Totes 300 mm wide slide onto a robot's rack from the front, up to 50 mm off line, and a rail on each side has to bring them in and keep them on; 2,000 rails are needed a year. Each rail is carried from its outer side by two 10 mm rods, 332 mm apart, which hold its axis 191 mm from the rack's centreline. The rack ends 151 mm behind the rear rod and 487 mm ahead of it, nothing may stand further than 250 mm from the centreline, and a hand or a full tote may push the rail outward with 200 N anywhere along it.

A straight rail in this place leaves a centred tote about 34 mm on each side, too little for one that arrives 50 mm off. The front end therefore bends outward by 18°, which opens the gap at the mouth to 55 mm.

Round tube has no edge to catch a tote, and one bend makes the whole shape. It is 304, 14 × 1.5 mm, because the rods are welded to it and it gets no paint.

The push is worst at the rear end, 143 mm beyond the rear rod: 28,600 N mm on a section modulus of 167 mm³ gives 171 MPa, under the 205 MPa at which 304 yields. A 1 mm wall would reach 231 MPa and stay bent. Midway between the rods it is only 100 MPa.

The straight run is 542 mm, and the flare adds a 60 mm radius, over four times the diameter, and 59 mm of straight tube. Both ends stay within the rack's length.

CAD program (CadQuery, mm):

```python
"""Guide rail, drawn as the right one. The origin is on the tube's axis at its rear end, 143 mm behind the rear rod and 191 mm from the rack's centreline; +y is forward and +x outward."""

import math

import cadquery as cq

RAIL_D = 14
RAIL_RUN = 542
FLARE = 18
FLARE_R = 60
FLARE_L = 59
RAIL_WALL = 1.5


def rail_path():
    a = math.radians(FLARE)
    bend_end = (FLARE_R * (1 - math.cos(a)), RAIL_RUN + FLARE_R * math.sin(a))
    return (
        cq.Workplane("XY")
        .moveTo(0, 0)
        .lineTo(0, RAIL_RUN)
        .tangentArcPoint(bend_end, relative=False)
        .line(FLARE_L * math.sin(a), FLARE_L * math.cos(a))
        .wire()
    )


rail = (
    cq.Workplane("XZ")
    .circle(RAIL_D / 2)
    .circle(RAIL_D / 2 - RAIL_WALL)
    .sweep(rail_path())
)

result = rail
```
